When an injection mould is hung in its press, this ring finds the platen's 125 H7 bore, 15 mm deep, and brings the mould's feed in line with the nozzle; the closed mould weighs 7 kN. It sits in a 125 mm seat, 10 deep, in the mould's back plate, over four M6 threads on a 95 mm circle. Flush with the floor of that seat is the head of a sprue bush, flat out to 48 mm diameter, which the ring must hold down against 11 kN of melt force while an R15 nozzle, 30 mm across, reaches through to its centre. One ring a year is enough.

One outside diameter serves both the seat and the platen: 124.93, an f8 fit in the 125 bore. Rim and seating face are turned in one chucking, so the ring sits square. C45 will do, as the ring sees little wear.

It is 18 thick: 10 in the plate and 8 proud, well inside the platen's 15. A 1 mm chamfer on the rim leads it in. If the whole mould rests on it, 7,000 N over 125 x 7 mm is 8 MPa.

The 36 mm bore clears the nozzle and leaves a lip about 5.5 wide on the bush's head. From 4 mm above the seating face the bore flares at 45° to 64, which guides the nozzle in and thickens the lip towards its root.

Four M6 screws share the 11 kN, 2.75 kN each or about 137 MPa in direct pull. Counterbores 6.5 deep sink their heads below the face.

CAD program (build123d, mm):

```python
"""Locating ring. Z = 0 bears on the sprue bush and the clamping plate."""

from build123d import *

DEBURR = 0.5  # on the bore's edge at the seating face and the mouths of the counterbores
CHAMFER = 1
RING_D = 124.93
RING_THICK = 18
RING_BORE, RING_LAND, RING_MOUTH = 36, 4, 64
RING_CIRCLE, RING_COUNT = 95, 4
RING_HOLES = [(place.position.X, place.position.Y) for place in PolarLocations(RING_CIRCLE / 2, RING_COUNT, 45)]
RING_CLEAR = 6.6
RING_SINK = (11, 6.5)

with BuildPart() as ring:
    with BuildSketch(Plane.XZ) as section:
        Polygon((RING_BORE / 2, 0), (RING_D / 2, 0), (RING_D / 2, RING_THICK), (RING_MOUTH / 2, RING_THICK), (RING_BORE / 2, RING_LAND), align=None)
        chamfer(section.vertices().group_by(Axis.X)[-1], CHAMFER)
        chamfer(section.vertices().sort_by_distance((0, 0, 0))[0], DEBURR)
    revolve(axis=Axis.Z)
    with Locations([(x, y, RING_THICK) for x, y in RING_HOLES]):
        CounterBoreHole(RING_CLEAR / 2, RING_SINK[0] / 2, RING_SINK[1])
    chamfer(ring.edges(Select.LAST).group_by(Axis.Z)[-1], DEBURR)

result = ring.part
```
